The sensor head on top of a disinfection robot needs a cover. It comes off at every lamp change, and UV-C lamps burn directly below it. Heights are from the top of the round head plate.
- Head plate: 294 mm across, 5 mm thick. The cover encloses its edge. Eight slots, 31 mm wide, open through that edge; a lamp's end stands in each, and UV-C shines up past it into the cover.
- The cover stands on the plate on four separate lugs, glued inside the rear half of its wall. An M4 screw from below holds each.
- Inside, cameras and their bracket reach 118 mm up.
- At the front, a sensor recess 248 mm wide stands behind the wall. Its mouth must be open over 238 mm, from 43 to 102 mm up in the middle and from 49 to 87 mm at the ends.
- Three person sensors with 12 mm necks look left, right and rearward through the wall, 55 mm up.
- The robot may be 2.0 m high; the head plate is at 1,651 mm.
- It is wiped with disinfectant. 400 a year.

This is a plain round hood, handled often, so I choose polycarbonate for its toughness and thermoform it over a raised tool. White paint shields it from the lamps' UV-C. It must cover the inside and the cut edges too, once the lugs are glued in: the lamps shine on the rim from below and through the plate's slots, and bare polycarbonate turns brittle under UV-C.

The wall is 3 mm thick and leans in by 3.2°, so it releases from the tool. At the rim it is 303 mm across. That leaves just over 1 mm round the head plate, enough to lower it without catching, and the rim ends 1 mm below the plate's underside to hide its edge. The top is 129 mm above the plate, clear of the cameras, and the robot ends at 1,780 mm. An 8 mm radius rounds the top edge.

The front opening is routed after forming, with 10 mm corners so no crack starts there. It is 10 mm narrower than the recess behind it, so the wall covers the recess's ends. Three 12.3 mm holes, drilled square to the leaning wall, take the side and rear sensors.

CAD program (CadQuery, mm):

```python
"""Cap. z = 0 is the floor, and the top of the head plate is at z = 1651; the front faces -y."""

import math
import cadquery as cq

HEIGHT = 1780
CAP_Z = 1645
SHELL = 3
LEAN_ANGLE = 3.2
LEAN = math.tan(math.radians(LEAN_ANGLE))
CAP_R, CAP_EDGE = 151.5, 8
WINDOW_HALF, WINDOW_MIDDLE, WINDOW_END, WINDOW_CORNER = 119, (1694, 1753), (1700, 1738), 10
SIDE_PIR_ANGLES, SIDE_PIR_Z, SENSOR_HOLE = (0, 90, 180), 1706, 12.3


def polar(r, angle, z=0):
    return (r * math.cos(math.radians(angle)), r * math.sin(math.radians(angle)), z)


def on_cap(angle, z):
    """A place on the cap's outer wall, which is formed up to 0.5 thicker, with z pointing outward."""
    return cq.Plane(
        origin=polar(CAP_R + 0.5 - LEAN * (z - CAP_Z), angle, z),
        xDir=polar(1, angle + 90),
        normal=polar(1, angle, LEAN),
    )


SIDE_PIRS = [on_cap(a, SIDE_PIR_Z) for a in SIDE_PIR_ANGLES]


def cap_body(wall=0, below=0):
    """The cap as one solid; with a wall, the room inside it."""
    tall = HEIGHT - wall - CAP_Z
    return (
        cq.Workplane("YZ")
        .polyline([
            (0, CAP_Z - below),
            (CAP_R - wall + LEAN * below, CAP_Z - below),
            (CAP_R - wall - LEAN * tall, HEIGHT - wall),
            (0, HEIGHT - wall),
        ])
        .close()
        .revolve(360, (0, 0), (0, 1))
        .faces(">Z")
        .edges()
        .fillet(CAP_EDGE - wall)
    )


def cap_window():
    """The mouth of the sensor recess, seen along y, drawn out to the front."""
    (low_middle, high_middle), (low_end, high_end) = WINDOW_MIDDLE, WINDOW_END
    return (
        cq.Workplane("XZ")
        .moveTo(-WINDOW_HALF, low_end)
        .threePointArc((0, low_middle), (WINDOW_HALF, low_end))
        .lineTo(WINDOW_HALF, high_end)
        .threePointArc((0, high_middle), (-WINDOW_HALF, high_end))
        .close()
        .extrude(2 * CAP_R)
        .edges("|Y")
        .fillet(WINDOW_CORNER)
    )


cap = cap_body().cut(cap_body(SHELL, 10)).cut(cap_window())
for place in SIDE_PIRS:
    cap = cap.cut(cq.Workplane(place).circle(SENSOR_HOLE / 2).extrude(2 * SHELL, both=True))

result = cap
```
